Our robot charges by backing two copper bars against a dock, at about 29 V and 5 A. Design the holder that guides and insulates them behind the steel rear wall. Datum: midway between the bars, on the wall's inner face.

- Bars: 80 × 11 mm with round ends, 13 thick, centred 11 mm above and below. At rest they stand 8 mm out from the datum face, and the dock pushes them in by 4.
- Each bar has two M3 threads in its back, 25 mm either side of centre. Screws there hold 5 mm sleeves, 20 long, with washers behind; these guide the bar and keep it from falling out.
- A spring round each sleeve: 8 mm outside, 15 long when fitted.
- The wall carries M4 studs, 30 long, 51 mm either side of centre, with a 5.5 mm collar.

Room: 121 mm wide, 50 high, 30 deep. Make 300 a year.

The holder must insulate, let metal slide without grease and keep its size in damp air. Acetal does all three. At 300 a year I mill it from plate instead of paying for a mould.

The block is 118 × 44 × 25 mm. The depth follows from the stack: a bar's back lies 5 mm inside the face and its sleeve is 20 mm long, so the washers rest on the block's rear face and stop the bar there.

Each bar has a pocket 0.4 mm larger than itself and 9 mm deep. After 4 mm of travel the bar lands on the pocket's floor, so the springs are never crushed. The spring seats are 8.6 mm wide and 20 mm deep, which gives the fitted length of 15 mm. The last 5 mm are bored 5.3 mm to guide the sleeves.

Between the two pockets stand 10.6 mm of plastic. The stud holes are 6 mm, to clear the collars.

The model, in FreeCAD:

```python
"""Contact block. The origin is the brief's datum; y points up the wall, z out through it, so the block lies below z = 0."""

import FreeCAD as App
import Part
from FreeCAD import Vector

STUD_HOLE = 6  # clears the flange of an M4 weld stud
SIDES = (1, -1)
BASE_L = 530
SHELL_T = 1.2
HALF_L = BASE_L / 2
IN_L = HALF_L - SHELL_T
CONTACT = (80, 11)
CONTACT_Z = (134, 112)
BLOCK, BLOCK_T, BLOCK_STUD_X = (118, 44), 25, 51
BLOCK_Z = sum(CONTACT_Z) / 2
CONTACT_TRAVEL = 4
CONTACT_PIN_X = 25
CONTACT_PLAY = 0.4
SLEEVE_L = 20
SLEEVE_HOLE = 5.3
CONTACT_SPRING, SPRING_SEAT_D = dict(wire=0.6, outer=8, active_coils=6, free_length=22, fitted_length=15), 8.6
BLOCK_BACK = IN_L - BLOCK_T
CONTACT_BACK = BLOCK_BACK + SLEEVE_L
POCKET_DEPTH = IN_L - CONTACT_BACK + CONTACT_TRAVEL
SEAT_DEPTH = IN_L - CONTACT_BACK + CONTACT_SPRING["fitted_length"]


def holes(shape, d, places, start, end):
    """Round holes square to the XY plane, from start to end along its normal."""
    for u, v in places:
        shape = shape.cut(Part.makeCylinder(d / 2, abs(end - start), Vector(u, v, min(start, end))))
    return shape


def slot(length, width, y):
    """Face of a round-ended slot along x, centred on (0, y)."""
    r = width / 2
    x = length / 2 - r
    edges = [
        Part.LineSegment(Vector(-x, y - r, 0), Vector(x, y - r, 0)).toShape(),
        Part.Arc(Vector(x, y - r, 0), Vector(x + r, y, 0), Vector(x, y + r, 0)).toShape(),
        Part.LineSegment(Vector(x, y + r, 0), Vector(-x, y + r, 0)).toShape(),
        Part.Arc(Vector(-x, y + r, 0), Vector(-x - r, y, 0), Vector(-x, y - r, 0)).toShape(),
    ]
    return Part.Face(Part.Wire(edges))


CONTACT_PINS = [(s * CONTACT_PIN_X, z - BLOCK_Z) for z in CONTACT_Z for s in SIDES]

block = Part.makeBox(BLOCK[0], BLOCK[1], BLOCK_T, Vector(-BLOCK[0] / 2, -BLOCK[1] / 2, -BLOCK_T))
for z in CONTACT_Z:
    profile = slot(CONTACT[0] + CONTACT_PLAY, CONTACT[1] + CONTACT_PLAY, z - BLOCK_Z)
    block = block.cut(profile.extrude(Vector(0, 0, -POCKET_DEPTH)))
block = holes(block, SPRING_SEAT_D, CONTACT_PINS, 0, -SEAT_DEPTH)
block = holes(block, SLEEVE_HOLE, CONTACT_PINS, 0, -BLOCK_T)
block = holes(block, STUD_HOLE, [(s * BLOCK_STUD_X, 0) for s in SIDES], 0, -BLOCK_T)

result = block
Part.show(result)
```
